In a circuit breaker the toggle that shuts the contacts hangs from this lever; a latch holds it, and a fault lets it fly up 22.5°. From its pivot, with the breaker on (y toward supply, z outward), it turns on a 4.3 mm tube that it is joined to, carries the toggle's 3.5 mm journal at (-12.1, 4.3), and bears up under the latch's ledge at (-29.8, -8.4) with an estimated 65 N. A 4 mm pin at (0.7, 6.7) stops it when tripped; to reset, a 3 mm pin moving from (-20.8, 8.1) to (-27.4, 4.9) presses it back to 2° past the latched place with up to 98 N. While tripped, it must hold the latch aside. It runs greased between toggle links 1.8 mm apart, and 200,000 are needed a year.

The latch touches this lever at one small corner, so wear there decides the material. 16MnCr5 is blanked at 1.5 mm, case hardened, and ground at the nose; its core stays tough.

The nose lies 31 mm from the pivot and the journal 12.8 mm, so the latch holds less than half of the toggle's push. A wall 1.8 mm behind the nose's corner stops the latch from falling in too deep.

Below the nose the edge follows an arc of 31 mm about the pivot. While the cradle is up, the latch rides on this arc and cannot swing in too early.

A horn above the nose takes the reset pin. Its edge follows the pin's path, so the handle's 18° turn the cradle 24.5°. At its neck the horn is some 2.6 mm deep: 98 × 4.8 / (1.5 × 2.6² / 6) = about 280 MPa, which the hardened steel's core bears.

A shoulder near the pivot meets the stop pin.

CAD program (CadQuery, mm):

```python
"""Cradle."""

from math import asin, atan2, cos, degrees, radians, sin
import cadquery as cq

CRADLE = cq.Vector(8.8, 44.2)
TOP = CRADLE + cq.Vector(-12.1, 4.3)
YOKE = cq.Vector(-5, 30)
LATCH = cq.Vector(-24, 30.3)
CRADLE_TRIP, CRADLE_RESET = -22.5, 2
COCKED = CRADLE_RESET - CRADLE_TRIP
HANDLE_ON = -15.5
HANDLE_MID = -2.5
HANDLE_RESET = 15.5
PIN = 3
STUD_D = 4
JOURNAL_D = 3.5
CRADLE_T = 1.5
HUB_D = 4.3
YOKE_HALF = 6.4
RESET_PIN = cq.Vector(-8, 22)
LEDGE = cq.Vector(3, 5.5)
NOSE_L = 1.8
NOSE = LATCH + LEDGE - CRADLE


def turned(point, angle):
    c, s = cos(radians(angle)), sin(radians(angle))
    return cq.Vector(point.x * c - point.y * s, point.x * s + point.y * c)


def polar(radius, angle):
    return turned(cq.Vector(radius, 0), angle)


def heading(way):
    return degrees(atan2(way.y, way.x))


STOP_PIN = YOKE + turned(cq.Vector(YOKE_HALF + STUD_D / 2, 24), HANDLE_ON)


def outline(*corners):
    """A polygon; a third number rounds that corner."""
    points = [c[:2] for c in corners]
    sketch = cq.Sketch().polygon(points + points[:1])
    for x, y, *radius in corners:
        if radius:
            corner = cq.selectors.NearestToPointSelector((x, y, 0))
            sketch = sketch.vertices(corner).fillet(radius[0]).reset()
    return sketch


def seen(point, turn):
    return turned(point - CRADLE, -turn)


def cam(k):
    """The reset pin runs up the horn, from the tripped place (0) to 2 degrees past the latched one (1)."""
    a, b = (seen(YOKE + turned(RESET_PIN, HANDLE_MID + n * (HANDLE_RESET - HANDLE_MID)), CRADLE_TRIP + n * COCKED)
            for n in (k, k + 0.01))
    return a + turned(b - a, 90).normalized() * (PIN / 2)


valley, horn = cam(-0.22), cam(1.14)
hollow = cam(0.46) + (cam(0.46) - (valley + horn) * 0.5) * 0.7
stop = seen(STOP_PIN, CRADLE_TRIP)
shoulder = polar(9.5, heading(stop) + degrees(asin(STUD_D / 2 / stop.Length)))
heel, wall = turned(NOSE, 16), NOSE.x + NOSE_L  # the wall over the nose stops the latch
blank = outline(
    (NOSE.x - 1, NOSE.y), (wall, NOSE.y, 0.5), (wall, -1.2, 1.5), (horn.x - 1.6, horn.y - 1.7, 1),
    (horn.x, horn.y, 0.5), (hollow.x, hollow.y, 14), (valley.x, valley.y, 1), (-15.5, 1.2, 2), (-15.5, 7.7, 3.3),
    (shoulder.x, shoulder.y, 1), (0, 0), (0, -3.5), (-20.5, -8, 3), (heel.x + 1.8, heel.y, 0.8),
    (NOSE.x - 1, heel.y),
)

side = cq.Plane.named("YZ", (-CRADLE_T / 2, 0, 0))

# the latch rides on this arc while tripped
top, bottom = NOSE.y + 0.5, heel.y - 1
relief = (
    cq.Workplane(side)
    .center(NOSE.x, (top + bottom) / 2)
    .rect(12, top - bottom)
    .extrude(CRADLE_T)
    .cut(cq.Workplane(side).circle(NOSE.Length).extrude(CRADLE_T))
)

hub = cq.Workplane(side).circle(4).extrude(CRADLE_T)
journal = TOP - CRADLE
holes = (
    cq.Workplane(side)
    .circle((HUB_D + 0.1) / 2)
    .moveTo(journal.x, journal.y)
    .circle((JOURNAL_D + 0.1) / 2)
    .extrude(CRADLE_T)
)

result = (
    cq.Workplane(side)
    .placeSketch(blank)
    .extrude(CRADLE_T)
    .cut(relief)
    .union(hub)
    .cut(holes)
)
```
